- Clamps a servo motor to a slotted aluminium plate, so that it can slide to tension a belt and then be fixed.
- Datum: the motor's axis.
- Motor: four M5 screws at ±24.75 mm both ways. They come through the slotted plate and reach 5 mm beyond it.
- The plate's pocket is 59.1 mm wide, 67.6 mm long and 6.5 mm deep, with 4.8 mm corner radii. A cover closes it.
- The motor slides 8.5 mm along the pocket.
- The motor is fitted with its pulley on, and the pulley's 36 mm flange has to pass through.
- Peak belt force: 240 N.
- 400 a year for two drives in each robot.

In effect this is one nut for four screws. It has to slide with the motor and not turn in the pocket.

At 58.5 mm square it has 0.3 mm of play each side across the pocket and 9.1 mm along it, more than the 8.5 mm of slide. The 4.5 mm corner radii fit inside those of the pocket. A 38 mm hole lets the pulley's flange through with 1 mm all round.

Only 5 mm of each screw comes through, so the threads are one diameter long. That suits steel but would be short in aluminium, hence S235, 5 mm thick. It lies 1.5 mm below the pocket's rim, clear of the cover. The outline and the large hole are laser-cut, the four M5 holes are drilled and tapped, and zinc keeps rust off.

The model, in CadQuery:

```python
"""Tension plate."""

import cadquery as cq

SERVO_HOLES = 24.75
TENSION_THICK = 5
TENSION_CORNER = 4.5
TENSION_BORE = 38
TAP_SIZE = 5

half = SERVO_HOLES + TENSION_CORNER

plate = (
    cq.Workplane("XY")
    .rect(2 * half, 2 * half)
    .extrude(TENSION_THICK)
    .edges("|Z")
    .fillet(TENSION_CORNER)
    .faces(">Z")
    .workplane(origin=(0, 0, TENSION_THICK))
    .hole(TENSION_BORE)
    .faces(">Z")
    .workplane(origin=(0, 0, TENSION_THICK))
    .rarray(2 * SERVO_HOLES, 2 * SERVO_HOLES, 2, 2)
    .hole(TAP_SIZE)
)

result = plate
```
